- Job: carry a stainless water tank on a steel bearer and bolt it down. Two of these share the load.
- Datum: the outer face of the tank's side wall, at floor level. The floor is 1.2 mm sheet and reaches 370 mm inward from there.
- The bearer below is 34 mm wide and ends 125 mm outside the wall. It has M8 nuts 27 and 55 mm outside the wall.
- Bolts can be reached only from this side.
- 8 mm of foam must fit between tank floor and bearer, and 8 mm covers the wall.
- Load: from the full tank, about 500 N on one and 280 N on the other, since they lie 81 and 145 mm from the tank's middle.
- Dew and spilt water. The tank is of stainless 304.
- 1200 a year.

Flat bar of stainless 304, 20 × 10 mm, is sawn to 443 mm and drilled. Being of the tank's own steel, it welds to the floor and doesn't rust in dew.

The bar runs under the full 370 mm of floor, so the thin sheet rests on a line and not on points: even the heavier load, 500 N over 370 × 20 mm, is only 0.07 MPa. Its 10 mm height leaves the 8 mm foam 2 mm clear of the bearer.

The remaining 73 mm stand out beyond the wall. Two 9 mm holes there, 18 and 46 mm from the end, meet the M8 nuts and stay clear of the wall's foam. The far end has no bolt, because nobody could reach it; the tank's weight holds it down.

The model, in CadQuery:

```python
"""Tank foot.

The origin is the middle of the bar's outer end, and x runs inward: the wall's outer face
lies at x = 73 and the underside of the tank's floor at z = 5.
TANK_FOOT_X and TANK_BOLT_X have another zero; there the wall's outer face lies at -127.
"""

import cadquery as cq

CLEAR = {3: 3.4, 4: 4.5, 5: 5.5, 6: 6.6, 8: 9}
TANK_FOOT, TANK_FOOT_X, TANK_BOLT_X = (20, 10), (-200, 243), (-182, -154)

wide, high = TANK_FOOT
foot = (
    cq.Workplane("XY")
    .box(TANK_FOOT_X[1] - TANK_FOOT_X[0], wide, high, centered=(False, True, True))
    .cut(
        cq.Workplane("XY", origin=(0, 0, -high))
        .pushPoints([(x - TANK_FOOT_X[0], 0) for x in TANK_BOLT_X])
        .circle(CLEAR[8] / 2)
        .extrude(2 * high)
    )
)

result = foot
```
